Job: hold a four-pole ring magnet, close its magnetic circuit outside, and carry a plastic impeller at 5,500 rpm. Put z = 0 at the open rim.

The magnet is 43.85 mm outside, 39 mm inside and 16 mm tall, and is glued in from z = 0. Flux is about 60 µWb a pole.

At the closed end a brass bush on the shaft is staked through the part. Its neck is 7 mm in diameter, its collar supports the inside at z = 21.39, and its head is formed from z = 22.3 on.

The impeller is moulded over the outside and keyed by five 2.5 mm studs at radius 17, equally spaced. Its hub leaves room for 47 mm in diameter and ends at z = 23. The air is warm and may be damp. 60,000 pieces a year.

The flux path wants soft steel and the shape is a shallow cup, so I draw it from DC01 sheet. At 22.3 mm deep and 46 mm across, the depth is about half the diameter and one draw is enough. The sheet is 0.91 mm thick, which fits between the bush's collar and head.

The wall is sized to 1.0 mm by punch and die, with a 44 mm bore that leaves 0.075 mm of glue round the magnet. Half a pole's flux runs each way round the wall: 30 µWb through about 1 × 20 mm is 1.5 T, which the steel still carries well.

The outer corner has a 3.7 mm radius, so the inside radius is about three thicknesses and the sheet doesn't tear. The middle rises 1.3 mm in a low dome to meet the bush. It is pierced 7.05 mm for the neck, and five 2.5 mm holes take the studs. Black paint keeps rust off.

The part in OpenSCAD (millimetres):

```openscad
/*
Rotor cup. Its wall thickens in the draw, and is sized inside and outside by punch and die.
The open rim, z = 0 in the brief, is drawn at z = 13, and the closed end is up.
*/

$fn = 96;

DEPTH = 38;
BLADES = 5;
DOME_FOOT_R = 9.5;
DOME_TOP_R = 6.3;
DOME_Z = 35.3;
CUP_D = 46;
CUP_BORE = 44;
CUP_T = 0.91;
CUP_RIM_Z = 13;
CUP_FACE_Z = 34;
CUP_CORNER_R = 3.7;
CUP_HOLE = 7.05;
STUD_R = 17;
STUD_D = 2.5;

// Half section of a sleeve, standing on y = 0.
module sleeve(outer_d, inner_d, height) {
    translate([inner_d / 2, 0])
        square([(outer_d - inner_d) / 2, height]);
}

// The rotor cup's outside, as a section that runs on past the axis and the rim.
module cup_form(rim_z) {
    run = 2 * CUP_CORNER_R;
    offset(r = -CUP_CORNER_R) offset(delta = CUP_CORNER_R)
        offset(r = CUP_CORNER_R) offset(delta = -CUP_CORNER_R)
            polygon([
                [-run, rim_z - run], [CUP_D / 2, rim_z - run], [CUP_D / 2, CUP_FACE_Z],
                [DOME_FOOT_R, CUP_FACE_Z], [DOME_TOP_R, DOME_Z], [-run, DOME_Z],
            ]);
}

module cup_section(rim_z) {
    // Drawn shell, trimmed at the axis and the rim
    intersection() {
        difference() {
            cup_form(rim_z);
            offset(delta = -CUP_T) cup_form(rim_z);
        }
        translate([0, rim_z]) square([CUP_D, DOME_Z]);
    }

    // Thickened wall
    translate([0, rim_z])
        sleeve(CUP_D - CUP_T, CUP_BORE, CUP_FACE_Z - CUP_CORNER_R + CUP_T - rim_z);
}

module cup() {
    difference() {
        rotate_extrude() cup_section(CUP_RIM_Z);

        cylinder(d = CUP_HOLE, h = DEPTH);
        for (i = [0 : BLADES - 1])
            rotate([0, 0, i * 360 / BLADES])
                translate([STUD_R, 0, 0])
                    cylinder(d = STUD_D, h = DEPTH);
    }
}

cup();
```
